- Job: surrounds the rear of a driverless truck at floor level, holds its rubber contact edge and carries two safety scanners.
- Datum: the drive wheel's steering axis; x to the rear, y from the centreline.
- Truck floor above: underside 60 mm from the ground, sides at ±464, rear at x 246. M10 threads at (−100, ±440), (50, ±440), (215, ±150).
- Drive wheel opening: 185 mm radius about the axis.
- Nuts under the floor, 35 mm across, at (−75, ±335) and (120, ±335); they must stay reachable.
- Contact edge: grips the rim, stands 14 mm outside it, and can't follow sharp corners.
- Scanners: 80 mm square, at (253, ±500), turned 45 degrees, each on two M5 screws 50 mm apart.
- Width over the edge at most 1,300 mm.
- Load: a person standing on the rim, 1,000 N.
- 150 a year.

A flat U does all of this without a bend. I laser-cut it from 10 mm S235 and screw it under the truck's floor with six M10 screws. It is 1,142 mm wide, or 1,170 with the contact edge. The rear corners have 156 mm radius, so the edge follows them in one length.

The inside is cut out to y ±420 and back to x 190. That clears the wheel opening by 5 mm and leaves all four nuts open from below. The rear band behind it is 181 mm deep.

Each arm has a slot of 285 × 60 mm, which takes off 1.3 kg. It leaves an outer strip 26 mm wide. Held at both ends, the strip sees 1,000 × 285 / 8 = 35.6 N·m, and 35,600 / (26 × 10² / 6) = 82 MPa. The weakest place to stand is the arm's front corner, where 35 mm of plate ahead of the slot sees 1,000 × 86 / (35 × 10² / 6) = 147 MPa, still under 235. The scanner holes fall in the broad corners, outside the truck's body.

CAD program (build123d, mm):

```python
"""Bumper plate. x = 0 lies 1350 ahead of the steering axis (STEER_X), and z = 0 is the plate's underside."""

import math
from build123d import *

FLOOR = 60  # underside of the truck's floor, above the ground
BODY_Y = 464  # half width of the truck's floor
WELL_R = 185  # opening for the drive wheel
STEER_X = 1350
BUMPER_X, BUMPER_Y, BUMPER_FRONT, BUMPER_R, BUMPER_T = 1735, 585, 1180, 170, 10
BUMPER_SLOT_X, BUMPER_SLOT_Y = (1215, 1500), (485, 545)  # in each arm
EDGE_OUT = 14
BUMPER_SCREWS = [(x, s * y) for x, y in ((1250, 440), (1400, 440), (1565, 150)) for s in (-1, 1)]
SCANNER = (1603, 500)
SCANNER_SCREW = 25
CLEAR = {3: 3.4, 4: 4.5, 5: 5.5, 6: 6.6, 8: 9, 10: 11, 12: 13.5, 16: 17.5, 20: 22}
SIDES = (-1, 1)


def rounded_edges(corners):
    """Lines and tangent arcs round the corners (u, v) or (u, v, radius)."""
    points, ends = [Vector(*c[:2]) for c in corners], []
    for k, corner in enumerate(corners):
        here = points[k]
        back, on = (points[k - 1] - here).normalized(), (points[(k + 1) % len(points)] - here).normalized()
        radius, half = corner[2] if len(corner) > 2 else 0, math.acos(max(-1, back.dot(on))) / 2
        reach = radius / math.tan(half)
        ends.append((here + back * reach, here + (back + on).normalized() * (radius / math.sin(half) - radius) if radius else None, here + on * reach))
    edges = []
    for (start, middle, end), after in zip(ends, ends[1:] + ends[:1]):
        if middle is not None:
            edges.append(Edge.make_three_point_arc(start, middle, end))
        if (after[0] - end).length > 1e-6:
            edges.append(Edge.make_line(end, after[0]))
    return edges


def rounded(corners):
    face = Face(Wire(rounded_edges(corners)))
    return face if face.normal_at().Z > 0 else -face


def mirrored(half):
    """A whole outline from the half with v > 0."""
    return half + [(c[0], -c[1], *c[2:]) for c in reversed(half)]


def box(u0, u1, v0, v1, radius=0):
    return rounded([(u0, v0, radius), (u1, v0, radius), (u1, v1, radius), (u0, v1, radius)])


def bumper_plan(inward, front=BUMPER_FRONT):
    return rounded(mirrored([(front, BUMPER_Y - inward), (BUMPER_X - inward, BUMPER_Y - inward, BUMPER_R - inward)]))


SCANNER_PLACES = [Pos(SCANNER[0], s * SCANNER[1], FLOOR) * Rot(0, 0, s * 45) for s in SIDES]
SCANNER_HOLES = [(0, s * SCANNER_SCREW) for s in SIDES]

with BuildPart() as plate:
    with BuildSketch():
        add(bumper_plan(EDGE_OUT))
        add(rounded(mirrored([(BUMPER_FRONT - 1, BODY_Y - 44), (STEER_X + WELL_R + 5, BODY_Y - 44, 120)])), mode=Mode.SUBTRACT)
        for s in SIDES:
            add(box(*BUMPER_SLOT_X, *[s * y for y in BUMPER_SLOT_Y], 12), mode=Mode.SUBTRACT)
    extrude(amount=BUMPER_T)
    with Locations(*BUMPER_SCREWS):
        Hole(CLEAR[10] / 2)
    with Locations(*[p * Pos(x, y, -FLOOR) for p in SCANNER_PLACES for x, y in SCANNER_HOLES]):
        Hole(CLEAR[5] / 2)

result = plate.part
```
